In a floor polisher, this part carries a vertical spindle below its gear reducer. Heights are from the top of the plate that it stands on. The plate has a 62 mm bore and four 9 mm holes on an 80 mm circle. The reducer's face is at 90 mm, with a 60 mm spigot 6 mm long and M8 threads on the same circle. The spindle has seats for two 6205 bearings (52 mm outside, 15 wide) at 6 to 21 and 55 to 70 mm, and a 40 × 52 × 7 lip seal runs from −5 to 2 mm. Two sleeves 34 mm long stand between the bearings, one for the inner rings and one for the outer. Spindle and disc weigh some 18 kg, and the floor pushes up with as much as 480 N. A rubber collar wipes the outside, which must continue the reducer's 96 mm diameter. Wet stone dust comes from below. Yearly need: 600.

The spindle and the reducer's hollow output share one axis, so the bearing bore and the reducer's pilot must be true to each other. I turn both in one chucking, with the circlip groove, from 6061 bar.

The bearings go in from above onto a shoulder with a 46 mm opening, which carries the spindle and its disc, about 180 N. A circlip over the upper bearing takes the net push from the floor, 480 − 180 = 300 N. No screwed cover is needed. The shoulder is 4 mm thick and also separates the lower bearing from the seal, which is pressed in from below.

An 8 mm spigot of 61.95 mm centres the housing in the plate. Four 9 mm holes run the full 90 mm, so one set of long bolts clamps plate, housing and reducer together. Between bolt hole and bearing bore 9.5 mm remain, and 3.5 mm to the outside. The outside stays a plain 96 mm cylinder for the collar.

The part in build123d (millimetres):

```python
"""Spindle housing. z is the height in the robot; the top of the plate is at z = 268."""

import math
from build123d import *

BOTTOM = (Align.CENTER, Align.CENTER, Align.MIN)
CLEAR = {3: 3.4, 4: 4.5, 5: 5.5, 6: 6.6, 8: 9, 10: 11, 12: 13.5}  # ISO 273 clearance holes
CARRIER_Z = 268
HOUSING_D, HOUSING_H, HOUSING_PILOT, HOUSING_PCD = 96, 90, 62, 80
SEAL_Z = 263
BEARING_Z = (274, 323)
REDUCER_Z = CARRIER_Z + HOUSING_H
REDUCER_PILOT = 60


def circle_of(count, pcd, start=0):
    return [(pcd / 2 * math.cos(a), pcd / 2 * math.sin(a)) for a in (math.radians(start + 360 * k / count) for k in range(count))]


def edges_of(points):
    return list(zip(points, points[1:] + points[:1]))


def outline(points, r=0):
    """A flat outline with its corners rounded."""
    with BuildSketch() as s:
        area = sum(a[0] * b[1] - a[1] * b[0] for a, b in edges_of(list(points)))
        Polygon(*(points if area > 0 else points[::-1]), align=None)
        if r:
            fillet(s.vertices(), r)
    return s.sketch


def turned(profile):
    """A body of revolution about z from its profile of diameters and heights."""
    with BuildPart() as p:
        with BuildSketch(Plane.XZ):
            add(outline([(d / 2, z) for d, z in profile]))
        revolve(axis=Axis.Z)
    return p.part


def holes(plane, places, d, depth):
    """Drills into the part that is being built, from plane against its normal."""
    with Locations(*(plane.location * Pos(*p) for p in places)):
        Cylinder(d / 2, depth, align=(Align.CENTER, Align.CENTER, Align.MAX), mode=Mode.SUBTRACT)


def rod(d, z0, z1, at=(0, 0), mode=Mode.ADD):
    """Adds an upright cylinder to the part that is being built, or takes it away."""
    with Locations((*at, z0)):
        Cylinder(d / 2, z1 - z0, align=BOTTOM, mode=mode)


HOUSING_HOLES = circle_of(4, HOUSING_PCD, 45)
LOCKNUT_Z = BEARING_Z[1] + 15
HOUSING_OUTSIDE = [(HOUSING_PILOT - 2, CARRIER_Z - 8), (HOUSING_PILOT - 0.05, CARRIER_Z - 7), (HOUSING_PILOT - 0.05, CARRIER_Z), (HOUSING_D - 2, CARRIER_Z),
                   (HOUSING_D, CARRIER_Z + 1), (HOUSING_D, REDUCER_Z - 1), (HOUSING_D - 2, REDUCER_Z)]
HOUSING_TOP = [(REDUCER_PILOT + 1, REDUCER_Z), (REDUCER_PILOT, REDUCER_Z - 0.5), (REDUCER_PILOT, REDUCER_Z - 7), (54, REDUCER_Z - 7)]
CIRCLIP_GROOVE = (55, 2.15)  # DIN 472, 52 mm
HOUSING_BORE = [(52, REDUCER_Z - 8), (52, BEARING_Z[0]), (46, BEARING_Z[0])]  # the bearings go in from above, and the spindle hangs on this shoulder
HOUSING_SEAL = [(46, SEAL_Z + 7), (52, SEAL_Z + 7), (52, CARRIER_Z - 7), (54, CARRIER_Z - 8)]

with BuildPart() as p:
    add(turned(HOUSING_OUTSIDE + HOUSING_TOP + HOUSING_BORE + HOUSING_SEAL))
    rod(CIRCLIP_GROOVE[0], LOCKNUT_Z, LOCKNUT_Z + CIRCLIP_GROOVE[1], mode=Mode.SUBTRACT)
    holes(Plane.XY.offset(REDUCER_Z), HOUSING_HOLES, CLEAR[8], HOUSING_H)

result = p.part
```
